The lifting arm of a small loader has two side plates with two actuators between them, and this piece stands on the centre line to support the cross tubes at mid-span. From the arm's pivot, measured forward and up with the arm lowered, the tubes lie at: pivot (0, 0), 34 mm in diameter; lift actuator's eye (505, 62), 32 mm; tilt actuator's rear pin (110, -95), 32 mm; and a brace (432, -137), 27 mm. The tilt actuator's pin reaches only from the right side plate to the centre, so about half of its 12 kN worst load ends here. The actuators' housings leave 12 mm free on each side of the centre line. It works outdoors and 20 are made a year.

Four tubes cross the centre plane, and the plate has to join them with little weight, since the lift actuator raises it with every load. It is laser-cut from 6 mm S355, which leaves 9 mm to the actuator housing on each side.

The outline wraps round the pivot and the lift eye and follows straight lines between the tubes. One large window turns the plate into a frame and saves about 1.7 kg. A top chord a little over 40 mm wide remains between pivot and lift eye. A lower chord joins the tilt pin to the brace.

The tilt actuator's 6 kN enters at the lower rear corner, where the plate is left full between tilt pin and pivot.

The holes are 0.3 mm larger than the tubes, so these slide through and are welded in place. No hole here is a running fit, so none needs machining. The edges are chamfered before welding.

The model, in OpenSCAD:

```openscad
// Arm middle. Forward is -x and up is +y; the arm's pivot lies at (0, 515), not at the origin.

$fn = 180;
eps = 1;

SLIP = 0.3;  // play of a tube or spigot in a laser-cut hole
ARM_PIVOT = [0, 515];
LIFT_EYE = [-505, 577];
TILT_ANCHOR = [-110, 420];
BRACE = [-432, 378];
PLATE_T = 6;
BUSH_TUBE_D = 34;
EYE_TUBE_D = 32;
BRACE_D = 27;

function wrap(centre, radius) = [centre.x, centre.y, 0, radius];
function xy(c) = [c.x, c.y];
function boss_r(c) = len(c) > 3 ? c[3] : 0;

// Direction of the straight side from corner a to corner b, tangent to their bosses
function way(a, b) =
    atan2(b.y - a.y, b.x - a.x) - asin((boss_r(b) - boss_r(a)) / norm(xy(b) - xy(a)));

// Unit vector to the right of a direction
function right(way) = [sin(way), -cos(way)];

// Points of the arc at corner c, between its neighbours a and b
function arc(a, c, b) =
    let (
        come = way(a, c),
        turn = (way(c, b) - come + 540) % 360 - 180,
        rounding = c[2],
        radius = rounding > 0 ? sign(turn) * rounding : boss_r(c),
        centre = rounding > 0 ? xy(c) - right(come + turn / 2) * radius / cos(turn / 2) : xy(c),
        steps = max(2, ceil(abs(turn) / 360 * $fn))
    )
    [for (i = [0 : steps]) centre + right(come + turn * i / steps) * radius];

// A face through corners, counterclockwise: [x, y, r] is rounded, and wrap(centre, r) goes round a boss.
module outline(corners) {
    n = len(corners);
    polygon([
        for (i = [0 : n - 1])
            each arc(corners[(i + n - 1) % n], corners[i], corners[(i + 1) % n])
    ]);
}

// Round holes through the plate, along z.
module holes(points, d) {
    for (p = points)
        translate([p.x, p.y, -eps]) cylinder(d = d, h = PLATE_T + 2 * eps);
}

ARM_BACK = [[-110, 386, 60], [-62, 402, 60], wrap(ARM_PIVOT, 24), wrap(LIFT_EYE, 25)];
ARM_WINDOW = [[-70, 503, 6], [-468, 556, 8], [-408, 398, 8], [-152, 442, 40]];

module middle() {
    difference() {
        linear_extrude(PLATE_T)
            outline(concat(ARM_BACK, [[-502, 545, 20], wrap(BRACE, 22)]));
        translate([0, 0, -eps])
            linear_extrude(PLATE_T + 2 * eps)
                outline(ARM_WINDOW);
        holes([ARM_PIVOT], BUSH_TUBE_D + SLIP);
        holes([LIFT_EYE, TILT_ANCHOR], EYE_TUBE_D + SLIP);
        holes([BRACE], BRACE_D + SLIP);
    }
}

middle();
```
